A forearm must roll ±271° between hard stops, more than one turn in all. This loose part makes that possible: it is carried round until it is trapped between a turning dog and a fixed stop.

- Datum: the gearbox output face, height 0.
- It rides freely on a turning shaft, 44 mm across, between shoulders at 0.3 and 5.7.
- Dog, on the turning side: 40° wide, radius 25.5 to 34.5, up to height 4.7, with radial ends.
- Fixed stop with rubber ends: 98° wide in all, radius 36 to 46, from −3 to 7.
- The housing round it has a radius of 46.5.
- Load: 34 N m at the stop, either way.
- Enclosed and lightly greased. 2,000 a year.

The travel fixes the arm's width. Two turns less dog, fixed stop and two arm widths must leave 542°: (720 − 40 − 98 − 542) / 2 = 20°.

The arm reaches radius 44, so it meets 8 mm of the rubber end and still clears the housing by 2.5. Its sides are radial, like the dog's, so they meet flat. The hub is 50 mm across and passes inside the dog with 0.5 to spare.

At 34 N m the rubber end pushes with 850 N at radius 40. That is beyond the dog's face, so the arm tips onto the dog's outer edge, which answers with 986 N at radius 34.5. The arm is 12 mm wide there and 5 thick: 850 × 5.5 / 120 mm³ = 39 MPa, easy for C45.

The hub works harder. The arm's sides spread by 20°, so the squeeze also drives it outward like a wedge, with (850 + 986) × sin 10° = 319 N. Across the arm, 136 × cos 10° = 134 N is left over. Together that is 346 N, which the hub bears on the far side of the shaft, 23° from straight opposite the arm. Its band is only 2.85 mm wide, with its middle at radius 23.6. Taken as a closed ring held at the arm, with no help from friction, it bends most at the arm's root: 0.44 × 346 × 23.6 / 6.8 mm³ = 530 MPa. C45 yields at about 340, so in C45 the hub would yield at full load. The ring must be cut from S700MC instead, which yields at 700 and leaves a margin of 1.3.

The whole shape is flat, so it is laser cut from 5 mm plate and zinc plated. A bore of 44.3 and 0.4 mm of end play let it turn freely.

The model, in OpenSCAD:

```openscad
// Stop ring. Its underside is at z = 0, which lies 0.5 above the gearbox output face.

$fn = 180;

eps = 0.01;

stop_ring_bore = 44.3;
stop_ring_d = 50;
stop_ring_thick = 5;
stop_arm = 20;
stop_arm_d = 88;

module ring(bore, d) {
    difference() {
        circle(d = d);
        circle(d = bore);
    }
}

// A piece of a ring, with its middle on x.
module sector(bore, d, degrees) {
    intersection() {
        ring(bore, d);
        polygon([
            [0, 0],
            for (a = [-degrees / 2, 0, degrees / 2]) 1.5 * d * [cos(a), sin(a)]
        ]);
    }
}

linear_extrude(height = stop_ring_thick)
    union() {
        ring(stop_ring_bore, stop_ring_d);
        sector(stop_ring_d - 2, stop_arm_d, stop_arm);
    }
```
